This part hangs the rear of a gearmotor from the deck of a robot car that pupils build without tools. The deck is 3.175 mm thick, with a cross-shaped hole 7.64 mm tip to tip and 3.3 mm arms. From the deck's underside, on the hole's axis, the gearbox's middle is 18 mm down; its section is 18.8 mm wide and 22.5 mm high. Strap hooks and two motor leads must pass beside it, up to 11.1 mm from the middle and within 7 mm of mid-height. The wheel's parts turn 16.3 mm outboard of the hole's axis. The deck's edge is 8.6 mm outboard of that axis. Motor torque loads the part with 2.3 N up or down. A drop pushes it up with 16 N, and the wheel, 20.6 mm outboard, then tips it with up to 865 N mm. The gearbox must not rattle. Make 1,000 a year.

A closed frame holds the gearbox on all four sides and can be laser-cut from 3.175 mm acetal, which also makes the snap prongs. It is 30 mm wide, so it stays 1.3 mm clear of the wheel, and 33 mm high.

At its top and bottom 2 mm the opening is 18.76 mm wide, a light fit on the gearbox. Between them it widens to 22.7 mm, and these side bays pass the hooks and leads. In a drop the upper bar bears on the deck's edge, and the prongs would need 865/8.6 - 16 = 85 N to stop the tipping. They hold about 20 N, so the frame may spring off and has to be pressed back.

A rib on the lower bar and two small pads on the upper one leave 22.25 mm for the 22.5 mm gearbox. The bars spring by the 0.25 mm difference and stop the rattle. The prongs' slot runs 4 mm into the upper bar and leaves only 2.65 mm under it. The pads therefore sit at the bar's ends, where their push does not spread the prongs.

The model, in OpenSCAD:

```openscad
/*
Motor frame. Hangs from the deck at y = 0. A rib on the lower bar springs the gearbox against two pads at the ends of the upper one, clear of the prongs' root.
The side bays pass its strap hooks and hold its leads.
*/

$fn = 96;
eps = 0.01;

T = 3.175;  // every plate, beam and clip
CORNER_R = 3.175;
PRONG_W = 7.63;
PRONG_L = 5.25;
PRONG_ROOT_R = 1.98;
ROOT_DEEP = 4;
// the barb's height and its lead-in
BARB = 0.22;
LEAD_ANGLE = 17.5;
// its return ramp starts inside the plate and ends past it, so that it grips thin and thick sheet
TAKE_UP = 0.1;
CATCH = 0.4;
BARB_AT = T + CATCH;
PRONG_TAPER = (PRONG_L - BARB_AT) * tan(LEAD_ANGLE);
GRIP = 0.04;  // a snug face that only locates
SLIP = 0.1;  // play at each side of a part that slides in
MOTOR_DROP = 18;
BOX_W = 22.5;
BOX_T = 18.8;
FRAME_W = 30;
FRAME_BELOW = 15;
FRAME_RIB_W = 4;
FRAME_PAD_W = 2;
FRAME_PRESS = 0.25;

bar = BOX_W / 2 + SLIP;
seat = BOX_W / 2;
crest = BOX_W / 2 - FRAME_PRESS;
end = (BOX_T - GRIP) / 2;

// A closed outline from its right half.
function mirrored(half) =
    concat(half, [for (i = [len(half) - 1 : -1 : 0]) [-half[i][0], half[i][1]]]);

module plate() {
    height = MOTOR_DROP + FRAME_BELOW;
    translate([0, -height / 2])
        offset(r = CORNER_R)
            square([FRAME_W - 2 * CORNER_R, height - 2 * CORNER_R], center = true);
}

module cross(span, arm) {
    square([span, arm], center = true);
    square([arm, span], center = true);
}

module rib() {
    rotate(180)
        polygon(mirrored([[FRAME_RIB_W / 2, crest], [FRAME_RIB_W, bar]]));
}

module pads() {
    for (side = [0, 1])
        mirror([side, 0])
            polygon([
                [end - FRAME_PAD_W, seat],
                [end, seat],
                [end, bar],
                [end - 2 * FRAME_PAD_W, bar]
            ]);
}

// The gearbox's opening, with the side bays.
module opening() {
    difference() {
        cross(span = 2 * bar, arm = 2 * end);
        rib();
        pads();
    }
}

// A barbed prong pair on the shoulder, pointing along +y. Its return ramps draw the shoulder onto the plate, and a firm pull frees it.
module prongs() {
    edge = PRONG_W / 2;
    polygon(mirrored([
        [edge, -eps],
        [edge, T - TAKE_UP],
        [edge + BARB, BARB_AT],
        [edge + BARB - PRONG_TAPER, PRONG_L]
    ]));
}

module prong_root(root) {
    hull()
        for (side = [-1, 1])
            translate([0, PRONG_L - root + side * (PRONG_L - PRONG_ROOT_R)])
                circle(r = PRONG_ROOT_R);
}

linear_extrude(height = T, center = true)
    difference() {
        union() {
            plate();
            prongs();
        }
        translate([0, -MOTOR_DROP]) opening();
        prong_root(ROOT_DEEP);
    }
```
